- Forms the foot of a sheet-metal corner post that holds up a solar array.
- Datum: the lower outer edge at mid-width; x inward, y along the edge to the left when looking inward, z up, in mm.
- An upright sheet, 25.4 wide, covers its outer face from z 1.6 to z 26.6, with 2.5 mm holes at (y -6.35, z 18.1) and (y 6.35, z 7.6). The sheet's flange above starts at z 25.1.
- The foot rests on an insulating washer, 9.5 across, centred at (x 10.5, y 3.2).
- A 4-40 socket screw, 28.6 long under its head, clamps it there, under a loose washer 9.5 across. The screw is captive once the post is built, yet must be replaceable without undoing the post's permanent joints.
- Load: 100 N down through the washer. Temperature up to 150 °C.
- Two a year.

The foot must turn an upright sheet into a clamping face and still release a trapped screw. I bend it from 1.5 mm 6061-T4, 25.4 mm wide, with both legs 23.5 mm long. The upright leg stops 1.6 mm below the flange above it.

The screw's hole is a slot, 3.8 mm wide and 6.2 mm long, running from the screw's position toward the open side. The screw can tilt out through it, and the rivets stay. The slot ends at x 14.8, just inside the washer's edge at x 15.25, so the washer still covers it.

The load's reaction at x 10.5 bends the upright leg to 100 x 9.75 / 9.5 = 102 MPa, and to about 114 MPa through its lower rivet hole, below T4's typical yield of about 145 MPa.

The blank and slot are laser-cut. The two plain rivet holes are drilled in a jig after bending, so that they line up with the outer sheet.

CAD program (build123d, mm):

```python
"""Inner elbow left."""

from build123d import *

FLOAT_HOLE = 3.8
RIVET_HOLE = 2.5
BLOCK_W = 24
BLOCK_L = 19
POST_SLOT = 2.4  # the long screw tilts out through it toward the open side, and the rivets stay
ELBOW_T, ELBOW_R = 1.5, 1.5
ELBOW_W = 25.4
INNER_LEG = 23.5
POST_H = 26.6
RIVET_SPREAD = 6.35
WEB_RIVETS = (8.5, 19)  # below the post's top, the upper one inboard


def web_rivets(hand):
    """(y, depth below the post's top, at POST_H) of a post's two rivets."""
    return [(hand * RIVET_SPREAD, WEB_RIVETS[0]), (-hand * RIVET_SPREAD, WEB_RIVETS[1])]


def post_screw(hand):
    """The long screw's hole in an inner elbow."""
    return BLOCK_W / 2 - ELBOW_T, -hand * (ELBOW_W - BLOCK_L) / 2


def angle_section(flange, web, thickness, radius):
    """A bent angle with its outer corner on the origin, the flange along +x and the web along z (down if negative)."""
    way = 1 if web > 0 else -1
    with BuildSketch(Plane.XZ) as section:
        Polygon((0, 0), (flange, 0), (flange, way * thickness), (thickness, way * thickness), (thickness, web), (0, web), align=None)
        fillet(section.vertices().sort_by_distance((thickness, way * thickness))[0], radius)
        fillet(section.vertices().sort_by_distance((0, 0))[0], radius + thickness)
    return section.sketch


def post_slot(hand):
    with BuildSketch() as slot:
        with Locations(post_screw(hand)), Locations((POST_SLOT / 2, 0)):
            SlotCenterToCenter(POST_SLOT, FLOAT_HOLE)
    return slot.sketch


def inner_elbow(hand):
    section, slot = angle_section(INNER_LEG, INNER_LEG, ELBOW_T, ELBOW_R), post_slot(hand)
    with BuildPart() as elbow:
        extrude(section, amount=ELBOW_W / 2, both=True)
        extrude(slot, amount=ELBOW_T, mode=Mode.SUBTRACT)
        with Locations(*[Pos(0, y, POST_H - drop) * Rot(0, -90, 0) for y, drop in web_rivets(hand)]):
            Hole(RIVET_HOLE / 2, depth=ELBOW_T)
    return elbow.part


def make_inner_elbow_right():
    return inner_elbow(1)


with BuildPart() as elbow:
    add(mirror(make_inner_elbow_right(), Plane.XZ, mode=Mode.PRIVATE))

result = elbow.part
```
